This cover closes a gimbal motor and holds the front bearing of its hub. Heights run forward from the housing's rim.

- Housing: 109 mm bore, 118 mm rim; twelve M2.5 threads on 113.5 mm from 0°, for screws with 3.8 mm heads.
- Bearing: 45 x 58 x 7, from -2 to 5 mm. Its outer ring must slide lengthwise but not creep round; a 58 x 1.5 O-ring is supplied for this.
- Wave washer: 50.5 x 57.5 mm, in front of the bearing, giving about 140 N at 2.0 mm height.
- Hub: 44.8 mm, turning, ends at 10.5 mm; a wide plate is bolted to it.
- Customer's plate: lies at 5.5 mm, with a 62 mm pilot hole and eight M5 screws on 70 mm from 0°, entering 6 mm. Nothing may fall inside from these holes.
- Rotor: outside the bearing, turns behind -3.8 mm.

The bearing load is 187 N radially, at up to 80 °C in dry air. The yearly need is 800.

The bearing must run true to the housing, so the 108.96 mm spigot and the 58.02 mm bearing seat are turned in one chucking, from 6061 bar.

The seat's 0.02 mm of play lets the ring slide under the washer. A groove of 60.4 mm leaves 1.2 mm for the 1.5 mm cord, whose squeeze resists creep. The seat ends at 7 mm, which gives the washer its 2.0 mm. Its lip is 1.5 mm thick and leaves a 0.3 mm gap round the hub, against coarse dust.

A boss of 62 x 3 mm centres the plate and ends 2 mm below the hub, so the wide plate turns clear of it. Only 5 mm lies between the customer's plate's seat and the wide plate, and an M5 cap head is itself 5 mm high. The customer's plate must therefore be thinner than 5 mm, with its screw heads sunk flush. Between the mounting threads the back is pocketed to a 2.5 mm wall, to save weight.

The M5 holes are flat-bottomed and 7.7 mm deep. They leave 0.8 mm closed; a pointed drill would break through. The twelve rim screws sit in open notches 4.5 mm wide, on 2 mm of metal.

CAD program (FreeCAD, mm):

```python
"""Front cover. The housing's rim is at z = 40.5 here, and +Z points forward."""

import math
import FreeCAD as App
import Part
from FreeCAD import Vector

PITCH = {2: 0.4, 2.5: 0.45, 3: 0.5, 5: 0.8}
CLEAR = {2: 2.2, 2.5: 2.7, 3: 3.4}
EDGE, LEAD_IN = 0.2, 0.5
SLIP = 0.04
FLOAT = 0.02
LENGTH = 46
SEAM = 40.5
BEVEL = 2
RIM_D = 118
CAN_D = 109
WALL = 2.5
POCKET_D, ISLAND_D, LOBE_D, LOBE_BLEND = 106, 63, 9, 5.5  # lightening pocket round the mounting bosses
MOUNTS, MOUNT_PCD, MOUNT_M = 8, 70, 5
MOUNT_TAP, MOUNT_DRILL = 6.5, 7.7  # the threads are closed inside; a mounting screw enters 6 at most
RIM_SCREWS, RIM_PCD = 12, 113.5
SMALL_M = 2.5
FRONT_FACE_D, BOSS_D, BOSS_TOP, BOSS_CHAMFER = 105.5, 62, LENGTH + 3, 1
LIP_D, NOTCH_W, NOTCH_FLOOR = 45.4, 4.5, 42.5
COVER_BACK, SEAT_TOP = 37.5, 47.5  # inner face and the floor of the bearing seat
FRONT_BEARING = (45, 58, 7, 48.6, 54.4)
FRONT_SEAT = FRONT_BEARING[1]
GLAND_D = 60.4
GLAND_W = 2
GLAND_Z = 41

ORIGIN, Z_AXIS = Vector(0, 0, 0), Vector(0, 0, 1)


def polar(r, angle):
    return r * math.cos(math.radians(angle)), r * math.sin(math.radians(angle))


def circle_of(diameter, count, start=0):
    return [polar(diameter / 2, start + 360 * k / count) for k in range(count)]


MOUNT_HOLES = circle_of(MOUNT_PCD, MOUNTS)
RIM_HOLES = circle_of(RIM_PCD, RIM_SCREWS)


def chamfered(corners):
    """The corners of a closed section, with each chamfer opened into its two ends."""
    points = []
    for k, (d, z, *size) in enumerate(corners):
        for other in (corners[k - 1], corners[(k + 1) % len(corners)]) if size else ():
            part = size[0] / math.hypot((other[0] - d) / 2, other[1] - z)
            points.append((d + (other[0] - d) * part, z + (other[1] - z) * part))
        points += [] if size else [(d, z)]
    return points


def section(corners):
    points = [Vector(d / 2, 0, z) for d, z in chamfered(corners)]
    return Part.Face(Part.makePolygon(points + points[:1]))


def arc(start, middle, end):
    return Part.Arc(start, middle, end).toShape()


def lightening_pocket(depth):
    """A ring-shaped pocket that leaves a boss round each mounting thread."""
    island_r, lobe_r, mount_r = ISLAND_D / 2, LOBE_D / 2, MOUNT_PCD / 2
    # each blend is tangent to the island and to a lobe
    blend_r, reach = island_r + LOBE_BLEND, lobe_r + LOBE_BLEND
    swing = math.degrees(math.acos((blend_r**2 + mount_r**2 - reach**2) / (2 * blend_r * mount_r)))
    edges = []
    for k, (x, y) in enumerate(MOUNT_HOLES):
        angle = 360 * k / MOUNTS
        lobe = Vector(x, y, 0)
        ends = []
        for side in (-swing, swing):
            centre = Vector(*polar(blend_r, angle + side), 0)
            on_island = Vector(*polar(island_r, angle + side), 0)
            on_lobe = lobe + (centre - lobe) * (lobe_r / reach)
            middle = centre + ((on_island + on_lobe) * 0.5 - centre).normalize() * LOBE_BLEND
            ends.append((on_island, middle, on_lobe))
        (a, a_mid, b), (d, d_mid, c) = ends
        next_a = Vector(*polar(island_r, angle + 360 / MOUNTS - swing), 0)
        edges += [
            arc(a, a_mid, b),
            arc(b, Vector(*polar(mount_r + lobe_r, angle), 0), c),
            arc(c, d_mid, d),
            arc(d, Vector(*polar(island_r, angle + 180 / MOUNTS), 0), next_a),
        ]
    island = Part.Face(Part.Wire(edges)).extrude(Vector(0, 0, depth))
    return Part.makeCylinder(POCKET_D / 2, depth).cut(island)


def open_notches(pcd, count, width, depth):
    """Counterbores that open toward the rim."""
    x, r = pcd / 2, width / 2
    top, bottom = Vector(x, r, 0), Vector(x, -r, 0)
    sides = Part.makePolygon([bottom, Vector(x + width, -r, 0), Vector(x + width, r, 0), top])
    outline = Part.Wire([arc(top, Vector(x - r, 0, 0), bottom)] + sides.Edges)
    notch = Part.Face(outline).extrude(Vector(0, 0, depth))
    return [notch.rotated(ORIGIN, Z_AXIS, 360 * k / count) for k in range(count)]


FRONT_COVER = [(LIP_D, BOSS_TOP, EDGE), (BOSS_D, BOSS_TOP, BOSS_CHAMFER), (BOSS_D, LENGTH), (FRONT_FACE_D, LENGTH), (RIM_D, LENGTH - BEVEL), (RIM_D, SEAM, EDGE),
               (CAN_D - SLIP, SEAM), (CAN_D - SLIP, COVER_BACK, 0.3), (FRONT_SEAT + FLOAT, COVER_BACK, LEAD_IN), (FRONT_SEAT + FLOAT, SEAT_TOP), (LIP_D, SEAT_TOP, 0.3)]

cover = section(FRONT_COVER).revolve(ORIGIN, Z_AXIS, 360)
cover = cover.cut(Part.makeCylinder(GLAND_D / 2, GLAND_W, Vector(0, 0, GLAND_Z)))
cover = cover.cut(lightening_pocket(LENGTH - WALL - COVER_BACK).translated(Vector(0, 0, COVER_BACK)))
notches = open_notches(RIM_PCD, RIM_SCREWS, NOTCH_W, LENGTH - NOTCH_FLOOR)
cover = cover.cut([notch.translated(Vector(0, 0, NOTCH_FLOOR)) for notch in notches])
cover = cover.cut([Part.makeCylinder(CLEAR[SMALL_M] / 2, NOTCH_FLOOR - COVER_BACK, Vector(x, y, COVER_BACK))
                   for x, y in RIM_HOLES])

sink_r = MOUNT_M / 2 + EDGE  # a 90 degree countersink is as deep as its radius
cover = cover.cut([Part.makeCylinder(MOUNT_M / 2, MOUNT_TAP, Vector(x, y, LENGTH - MOUNT_TAP)) for x, y in MOUNT_HOLES])
cover = cover.cut([Part.makeCone(0, sink_r, sink_r, Vector(x, y, LENGTH - sink_r)) for x, y in MOUNT_HOLES])
cover = cover.cut([Part.makeCylinder((MOUNT_M - PITCH[MOUNT_M]) / 2, MOUNT_DRILL, Vector(x, y, LENGTH - MOUNT_DRILL))
                   for x, y in MOUNT_HOLES])

result = cover.removeSplitter()
Part.show(result)
```
